Half shell of a gesturing robot's left arm, on the torso's side. 1,000 a year.

- Datum: the shoulder axis and the plane where the half shells meet; heights from the axis, "ahead" toward the robot's front.
- Outline, shared with the outer half: 316 mm tall, up to about 137 mm deep, rounded; this half bulges up to 25 mm. A decorative line crosses both above the hand.
- Metal channel inside: its web lies 10.8 mm from the plane, and the shell is clamped on it.
- Shoulder hub outside: 69 mm across, seated 13 mm from the plane; a 31 mm shaft flange passes through.
- Screws, 2.9 mm, driven from the torso's side into the outer half: 27 above and below the axis; 100 below, 7.5 to each side; and one 143 below, 2 ahead, clear of the channel.
- The outer half has 3 mm locating sockets 166 below, 96 ahead, and 198 below, 11 ahead.
- A child pulls the hand, 260 mm below the axis, with 50 N; the channel ends 109 mm below the axis.

Below the channel the two half shells carry the pull themselves, about 8 N m: little for a hollow this wide. ABS, moulded with a 2.2 mm wall, suits the rounded shape and a white skin. The surface leans away from the parting plane by 1.5°, so the mould opens square to it.

Hub and channel are 2.2 mm apart, exactly one wall. There the shell has a flat round seat and a 31.4 mm hole, and is squeezed between the two instead of hanging on bosses.

The three lower screws would show. Their heads sink into tapered wells, 6.5 mm across at the floor; two floors bear on the channel and one on the outer shell. All screw holes are 3.4 mm, since the threads form in the outer half.

Two pegs, 2.75 mm across, stand 2.8 mm beyond the plane and line up the edges near the hand, where a step would be seen. Solid posts behind them would be about 4.3 mm thick at the root, nearly twice the wall, and would leave sink marks in the white skin. So each post is a cross of ribs, just as wide but 1.3 mm thick at the wall, about 60% of it. The peg is a cross too, since a round one would trap the mould's steel between the ribs. The decorative line is a groove 0.7 mm deep, which leaves 1.5 mm of wall.

CAD program (FreeCAD, mm):

```python
"""Left inner arm, in the robot's frame: x to its left, y to its back, z up from the floor.
The shoulder axis lies at y = -20, z = 705, and the half shells meet at x = 158."""

import math
import FreeCAD as App
import Part
from FreeCAD import Vector

NECK_Y = -20  # y of the shoulder axis
SHOULDER_Z = 705
DRAFT = 1.5
HUB_D = 69
ARM_X = 158  # plane of its lengthwise seam
ARM = [(438, -104, -104, 0, 0, 2.1), (448, -135, -70, 16, 13, 2.1), (475, -155, -36, 27, 23, 2.2), (515, -148, -11, 31, 25, 2.3),
       (560, -114, 5, 28, 24, 2.3), (620, -85, 17, 25, 23, 2.3), (680, -73, 23, 21, 20, 2.3), (722, -66, 20, 17.5, 17.5, 2.3),
       (745, -50, 5, 11.5, 13, 2.2), (754, -22, -22, 0, 0, 2.1)]
ARM_WALL = 2.2
ELBOW_LINE = [(-130, 575), (-114, 557), (-101, 550), (-85, 551), (-68, 551), (-46, 541), (-28, 522), (-10, 495)]
CLEAR = {2.5: 2.9, 3: 3.4, 4: 4.5, 5: 5.5, 6: 6.6}  # ISO 273 clearance holes
CUP_FLOOR = 2.2
HUB_X = 145
SHAFT_FLANGE = (31, 8)
ARM_CLOSER, ARM_PEGS, PEG_D = (-22, 562), [(-116, 539), (-31, 507)], 3  # y, z of the screw that closes an arm, and of its pegs
HUB_SCREWS, WELL_SCREWS = [(NECK_Y, SHOULDER_Z + s * 27) for s in (1, -1)], [(NECK_Y + s * 7.5, 605) for s in (1, -1)]  # these clamp the arm's bracket between its shells


def fair(rows, steps, tips=False):
    """A cubic spline through the rows, as a function of 0 to 1. With tips, the first column stands still at both ends, which rounds them."""
    knots, last = [0], len(steps)
    for h in steps:
        knots.append(knots[-1] + h)
    columns = []
    for c, values in enumerate(zip(*rows)):
        rates, slopes = [(b - a) / h for a, b, h in zip(values, values[1:], steps)], [0.0] * (last + 1)
        for _ in range(40):
            for k in range(1, last):
                p, q = steps[k - 1], steps[k]
                slopes[k] = (3 * (q * rates[k - 1] + p * rates[k]) - q * slopes[k - 1] - p * slopes[k + 1]) / (2 * (p + q))
            if c or not tips:
                slopes[0], slopes[last] = (3 * rates[0] - slopes[1]) / 2, (3 * rates[-1] - slopes[last - 1]) / 2
        columns.append((values, slopes))

    def row(u):
        at = u * knots[-1]
        k = min(max(sum(1 for knot in knots if knot <= at) - 1, 0), last - 1)
        h = steps[k]
        t = (at - knots[k]) / h
        return [(1 + 2 * t) * (1 - t) ** 2 * v[k] + t * (1 - t) ** 2 * h * s[k] + t * t * (3 - 2 * t) * v[k + 1] + t * t * (t - 1) * h * s[k + 1] for v, s in columns]

    return row


def spline(points, **options):
    curve = Part.BSplineCurve()
    curve.interpolate(Points=points, **options)
    return curve.toShape()


def line(a, b):
    return Part.LineSegment(a, b).toShape()


def half_body(row, inset, place, count, first=0.0):
    """One side of a body, lofted through arches. row(u) gives height, both edges, bulge and fullness; the skin is moved in by inset,
    leans away from the seam by the draft, and starts 1 behind the seam. place turns across, bulge and height into a point."""
    def spot(u, turn):
        z, a, b, bulge, n = row(u)
        reach = (abs(math.cos(turn)) ** n + abs(math.sin(turn)) ** n) ** (-1 / n)
        return Vector((a + b) / 2 + (b - a) / 2 * reach * math.cos(turn), bulge * reach * math.sin(turn), z), reach * math.sin(turn)

    arches = []
    for i in range(count):
        u, points = first + (1 - 2 * first) * i / (count - 1), []
        for turn in (math.pi * k / 20 for k in range(21)):
            p, share = spot(u, turn)
            normal = (spot(u, turn + 1e-4)[0] - spot(u, turn - 1e-4)[0]).cross((spot(u + 1e-4, turn)[0] - spot(u - 1e-4, turn)[0]) * 1e4)
            normal.normalize()
            points.append(p - normal * (inset + math.tan(math.radians(DRAFT)) * p.y * (1 - share) ** 2))
        level = sum(p.z for p in points) / len(points) if i in (0, count - 1) else None
        points = [place(p.x, p.y - 1, level or p.z) for p in points]
        arches.append(Part.Wire([spline(points, Parameters=[float(k) for k in range(21)]), line(points[-1], points[0])]))
    return Part.makeLoft(arches, True, False, False, 8)


arm_row = fair(ARM, [math.hypot(b[0] - a[0], max(abs(b[1] - a[1]), abs(b[2] - a[2]))) for a, b in zip(ARM, ARM[1:])], tips=True)


def arm(inset=0.0):
    """The inner half of the arm at +x."""
    def row(u):
        z, front, back, outer, inner, n = arm_row(u)
        return z, front, back, inner * 1.04, n

    return half_body(row, inset, lambda y, bulge, z: Vector(ARM_X - bulge, y, z), 38, first=0.003)


def moved_out(points, grow):
    """Points of an open line in a plane, each moved to its right by grow."""
    out = []
    for k, p in enumerate(points):
        before, after = points[max(k - 1, 0)], points[min(k + 1, len(points) - 1)]
        way = Vector()
        for a, b in ((before, p), (p, after)):
            v = Vector(b[0] - a[0], b[1] - a[1], 0)
            if v.Length > 0:
                way = way + v * (1 / v.Length)
        way.normalize()
        out.append((p[0] + grow * way.y, p[1] - grow * way.x))
    return out


def rod(a, b, d, d_end=None):
    """A round bar from a to b, tapered if d_end is given."""
    a, way = Vector(*a), Vector(*b) - Vector(*a)
    if d_end is None:
        return Part.makeCylinder(d / 2, way.Length, a, way)
    return Part.makeCone(d / 2, d_end / 2, way.Length, a, way)


def cross_post(x, y, z, length, d, t):
    """A drafted cross of ribs from its end face at x toward the torso; at that face it is d across its corners, and its ribs are t thick."""
    def outline(depth):
        b = t / 2 + 0.01 * depth
        a = math.sqrt((d / 2 + 0.01 * depth) ** 2 - b * b)
        points = [Vector(x - depth, y + u * c - v * s, z + u * s + v * c) for c, s in ((1, 0), (0, 1), (-1, 0), (0, -1)) for u, v in ((a, -b), (a, b), (b, b))]
        return Part.makePolygon(points + points[:1])

    return Part.makeLoft([outline(0), outline(length)], True, True)


BRACKET_X = HUB_X + ARM_WALL


def arm_side(gap=0.05):
    return Part.makeBox(60 - gap, 260, 400, Vector(ARM_X - 60, -200, 400))


def elbow_groove():
    """The decorative groove that crosses the arm above the hand."""
    low, high = [[Vector(ARM_X - 50, y, z) for y, z in moved_out(ELBOW_LINE, grow)] for grow in (0.6, -0.6)]
    strip = Part.Face(Part.Wire([spline(low), line(low[-1], high[-1]), spline(high), line(high[0], low[0])]))
    return strip.extrude(Vector(100, 0, 0)).cut(arm(0.7))


def hub_seat(grow=0.0):
    return rod((120, NECK_Y, SHOULDER_Z), (HUB_X + grow, NECK_Y, SHOULDER_Z), HUB_D + 2 + 2 * grow, HUB_D + 1 + 2 * grow)


ARM_WELLS = [(ARM_X - 0.05, *ARM_CLOSER), *((BRACKET_X, y, z) for y, z in WELL_SCREWS)]  # where the floor of each bears


def arm_wells(grow=0.0):
    return [rod((x - CUP_FLOOR + grow, y, z), (ARM_X - 32, y, z), 6.5 + 2 * grow, 7.5 + 2 * grow) for x, y, z in ARM_WELLS]


def make_left_inner_arm():
    room = arm(ARM_WALL).cut(hub_seat(ARM_WALL))
    # the pegs' posts: the wall lies about 15 deep, where their ribs are 1.3 thick and leave no sink mark
    room = room.cut([cross_post(ARM_X, y, z, 30, 4, 1) for y, z in ARM_PEGS] + arm_wells(CUP_FLOOR))

    shell = arm().common(arm_side())
    for cutter in (room, hub_seat(), elbow_groove(), arm_wells()):
        shell = shell.cut(cutter)
    shell = shell.fuse([cross_post(ARM_X + 2.8, y, z, 3.8, PEG_D - 0.3, 0.9) for y, z in ARM_PEGS])  # pegs, which line the outer shell up
    shell = shell.cut([rod((x - 4, y, z), (x + 1, y, z), CLEAR[3]) for x, y, z in ARM_WELLS + [(BRACKET_X, *spot) for spot in HUB_SCREWS]])
    return shell.cut(rod((HUB_X - 1, NECK_Y, SHOULDER_Z), (HUB_X + 4, NECK_Y, SHOULDER_Z), SHAFT_FLANGE[0] + 0.4))


result = make_left_inner_arm()
Part.show(result)
```
